A ball screw lifts the head of a CNC router. Its upper end hangs in two angular-contact bearings. Design their housing.

- Bearings: 12 x 28 x 8 mm each, stacked, their outer rings clamped from above by a plate with four M4 screws on a 28 mm square.
- The 16 mm screw passes out below.
- The axis stands 22.5 mm off a vertical carriage plate, which can be tapped M6 and has two 5 mm dowels, 34 mm apart, that project 6 mm.
- Rail blocks pass on both sides, 76 mm apart, and the moving slide passes 45 mm from the plate.
- A rubber ring, 17 x 28 mm, is glued underneath around the screw; the ball nut meets it at the top of travel.
- Thrust: 2.5 kN up or down.
- The bearings must keep their fit from 5 to 40 °C.

One per machine, 300 a year.

Steel expands like the bearings it holds, so their fit stays the same from a cold shop to a warm one. I mill the housing from C45 flat bar and blacken it.

The passing blocks and slide leave 76 x 45 mm; the body takes 72 x 43. The bearing seat is 15.8 mm deep for a stack of 16, so the rings stand 0.2 proud and the plate clamps them, not the housing. Below, a 24 mm bore clears the screw and leaves a 2 mm shoulder under the outer ring.

Thrust 22.5 mm off the plate tips the housing with 56 N m. Four M6 screws in two rows 15 mm apart hold it; the far row carries about 1.1 kN a screw. The dowel holes sit below the bearings, where the wall is thick.

The weak point is the rubber ring, which bears only on the 2 mm outside the bore.

The part in CadQuery (millimetres):

```python
"""Thrust housing. The origin is on the screw's axis, at the housing's underside; the carriage plate's face is at y = 22.5."""

import cadquery as cq

LEAD_IN = 0.5
PITCH = {3: 0.5, 4: 0.7, 5: 0.8, 6: 1, 8: 1.25, 10: 1.5, 12: 1.75, 20: 2.5}
CLEAR = {3: 3.4, 4: 4.5, 5: 5.5, 6: 6.6, 8: 9, 12: 13.5}
COUNTERBORE = {5: 9.5, 6: 11, 8: 14}
DOWEL_FIT = 0.02  # a dowel's hole is this much under size where it is pressed, and over size where it slides
BLOCK = {25: dict(w=48, h=40, gap=5.5, l=84, steel=58, holes=(35, 35), depth=8),
         20: dict(w=44, h=30, gap=4.6, l=77.5, steel=50.5, holes=(36, 32), depth=6)}
CARRIAGE_T = 20
RISER_T = 15
SLIDE_BACK = -(CARRIAGE_T + RISER_T + BLOCK[20]["h"])
SCREW_Y = (SLIDE_BACK - CARRIAGE_T) / 2
SUPPORT_W = 72
SUPPORT_D = 43
SUPPORT_SCREW_X = 27
SUPPORT_SINK = 7
HOUSING_H = 30
SUPPORT_H = 20
RETAINER_SCREW = 14
THRUST_LIP = 24
HOUSING_SCREW_Z = (7.5, 22.5)
THRUST_BEARING = (12, 28, 8)
THRUST_NIP = 0.2
Z_DOWEL = 5
Z_DOWEL_DEPTH = 9
SUPPORT_DOWEL_X = 17

SUPPORT_DOWEL_Z = (SUPPORT_H - 5, 7.5)  # the second is this housing's: its dowels' height over the underside, clear of the bearings; the first is not used here
SUPPORT_Y = (-CARRIAGE_T - SCREW_Y - SUPPORT_D, -CARRIAGE_T - SCREW_Y)

top = HOUSING_H - THRUST_NIP
front = cq.Workplane("XZ", origin=(0, SUPPORT_Y[0], 0))
back = cq.Workplane("XZ", origin=(0, SUPPORT_Y[1], 0))

result = (
    cq.Workplane("XY", origin=(0, SUPPORT_Y[0], 0))
    .box(SUPPORT_W, SUPPORT_D, top, centered=(True, False, False))
    # A bore with a lead-in.
    .copyWorkplane(cq.Workplane("XY", origin=(0, 0, top)))
    .pushPoints([(0, 0)])
    .cboreHole(THRUST_LIP, THRUST_BEARING[1], 2 * THRUST_BEARING[2] - THRUST_NIP)
    .faces(">Z").edges("%CIRCLE").chamfer(LEAD_IN)
    # Tapped holes, drilled three pitches deeper than their thread.
    .copyWorkplane(cq.Workplane("XY", origin=(0, 0, top)))
    .rarray(2 * RETAINER_SCREW, 2 * RETAINER_SCREW, 2, 2)
    .cboreHole(round(4 - PITCH[4] + 0.01, 1), 4, 9, depth=9 + 3 * PITCH[4])
    .copyWorkplane(front)
    .pushPoints([(x, z) for x in (-SUPPORT_SCREW_X, SUPPORT_SCREW_X) for z in HOUSING_SCREW_Z])
    .cboreHole(CLEAR[6], COUNTERBORE[6], SUPPORT_SINK)
    # Reamed for the Z axis' dowels.
    .copyWorkplane(back)
    .pushPoints([(x, SUPPORT_DOWEL_Z[1]) for x in (-SUPPORT_DOWEL_X, SUPPORT_DOWEL_X)])
    .circle((Z_DOWEL + DOWEL_FIT) / 2)
    .cutBlind(Z_DOWEL_DEPTH)
)
```
